Rod of a stepper's oil damper. Distances are from the piston's rear face, where piston and rod meet.

- **Piston end:** the piston is 10 mm thick with a 6.1 mm hole. Beyond it come 1.1 mm for a valve disc, a 1.6 mm washer and a 7 mm high M6 locknut.
- **Outer end:** a steel eye is welded on, its surface 145 mm away and its centre 158 mm. A collar with a 10 mm bore, 9 mm long, sits round the rod against the eye.
- **Between:** it slides in a 10 mm reamed guide and through a rubber lip seal, 70 mm in and out again, up to 45 times a minute.
- **Load:** 1,950 N of thrust, no yielding or buckling at 1.5 times that.
- **Surroundings:** oil inside, room air and sweat outside.

100,000 are needed a year.

A lip seal needs a hard, smooth surface that doesn't rust, so this is S355 bar, turned, ground and hard chromed. I grind it to 9.9 mm, which leaves room under the guide's 10 mm for the chrome and the running play.

Buckling is remote. Taken as pinned over the whole 158 mm, the rod would buckle at about 39 kN by Euler's formula, so it would yield first, at about 27 kN.

At the piston end it steps down to a 6 mm stem, 21 mm long. The stack on it is 19.7 mm, so the locknut gets its full thread. The thrust goes through the step, not the thread: about 39 mm² of shoulder bears on the piston, at 50 MPa.

The shoulder's edge is eased by 0.3 mm over 1 mm, so that it slips through the seal without cutting the lip, and the stem's tip is chamfered to start the nut. The outer end is cut square for the weld.

The part in OpenSCAD (millimetres):

```openscad
// Damper rod. The piston's shoulder is at z = 0.

$fn = 96;

ROD_D = 10;
ROD_L = 145;
ROD_GROUND = ROD_D - 0.1;
STEM_D = 6;
STEM_L = 21;

r = ROD_GROUND / 2;
stem = STEM_D / 2;

rotate_extrude()
    polygon([
        [0, -STEM_L],
        [stem - 0.7, -STEM_L],
        [stem, 0.7 - STEM_L],
        [stem, 0],
        [r - 0.3, 0],
        [r, 1],
        [r, ROD_L],
        [0, ROD_L],
    ]);
```
